A mower's engine drives its generator by a belt from the top of the output shaft, just above the cutter. Design the driving pulley. Heights run downward from the shaft's shoulder.

- Shaft: 25 diameter, with an 8 × 7 parallel key to DIN 6885; the shoulder is 30 across.
- Belt: SPZ 762, its middle 8 below the shoulder.
- Driven pulley: datum diameter 71, 246 away, to run at about 4,200 rpm when the engine runs at 3,000.
- The cutter's hub, 44 across, presses on the pulley's lower face at 22; one bolt clamps the whole stack.
- Room: a cover wall 60 from the axis, and the deck 4 above the shoulder.
- Torque to the generator: about 4 N m.
- Dusty and damp; 400 a year.

The speeds fix the size: 71 × 4,200 / 3,000 = 99, so the datum diameter is 100. With the 246 centres that also suits the 762 belt. The outside is 104, which leaves 8 to the cover wall.

The rim is 16 wide, so the groove's middle falls 8 from the shoulder. The groove is 11 deep at 38°, the angle for an SPZ pulley of this size. A 45 mm boss carries on to 22, where the cutter's hub presses.

The clamping force of the cutter's bolt runs through this piece, so the body is solid from groove to bore. It is turned from C45, with a broached keyway 8 wide and 3.3 deep. The bore has 1 mm lead-ins for fitting from below. Zinc plating keeps rust off the groove.

CAD program (build123d, mm):

```python
"""Engine pulley."""

from math import radians, tan
from build123d import *

LEAD_IN = 1
CRANK_D = 25
CRANK_KEY = (8, 7, 56)
CRANK_KEYWAY = (4, 3.3)
PULLEY_L = 22
PULLEY_RIM = 16
PULLEY_BOSS_D = 45
ENGINE_PULLEY_D = 100
GENERATOR_PULLEY_D = 71
BELT_W = 9.7
BELT_ABOVE_DATUM = 2
GROOVE_DEPTH = 11
GROOVE_ANGLE = {ENGINE_PULLEY_D: 38, GENERATOR_PULLEY_D: 34}
GROOVE_ROOT = {d: BELT_W - 2 * GROOVE_DEPTH * tan(radians(angle / 2)) for d, angle in GROOVE_ANGLE.items()}


def block(xs, ys, zs, radius=0, mode=Mode.ADD):
    """A block between these bounds, its edges rounded."""
    with BuildPart() as tool:
        with Locations(tuple(sum(span) / 2 for span in (xs, ys, zs))):
            Box(*(abs(b - a) for a, b in (xs, ys, zs)))
        if radius:
            fillet(tool.edges(), radius)
    add(tool.part, mode=mode)


def turned(points, mode=Mode.ADD):
    """Revolves the (radius, z) outline about z."""
    with BuildSketch(Plane.XZ) as profile:
        with BuildLine():
            Polyline(*points, close=True)
        make_face()
    revolve(profile.sketch, Axis.Z, mode=mode)


def keyway(d, key, depths, z0, z1):
    """A broached keyway toward +x."""
    block((0, d / 2 + depths[1]), (-key[0] / 2, key[0] / 2), (z0, z1), mode=Mode.SUBTRACT)


def chamfered_bore(d, z0, z1):
    """The inner side of a turned outline, from z1 back to z0."""
    return [(d / 2 + LEAD_IN, z1), (d / 2, z1 - LEAD_IN), (d / 2, z0 + LEAD_IN), (d / 2 + LEAD_IN, z0)]


datum_d = ENGINE_PULLEY_D
bore_d = CRANK_D
key = CRANK_KEY
depths = CRANK_KEYWAY

rim, boss, middle, c = datum_d / 2 + BELT_ABOVE_DATUM, PULLEY_BOSS_D / 2, PULLEY_RIM / 2, LEAD_IN
root = GROOVE_ROOT[datum_d] / 2
with BuildPart() as wheel:
    turned([(rim - c, 0), (rim, c), (rim, PULLEY_RIM - c), (rim - c, PULLEY_RIM), (boss, PULLEY_RIM), (boss, PULLEY_L - c), (boss - c, PULLEY_L), *chamfered_bore(bore_d, 0, PULLEY_L)])
    turned([(rim, middle - BELT_W / 2), (rim - GROOVE_DEPTH, middle - root), (rim - GROOVE_DEPTH, middle + root), (rim, middle + BELT_W / 2)], Mode.SUBTRACT)
    keyway(bore_d, key, depths, 0, PULLEY_L)

result = wheel.part
```
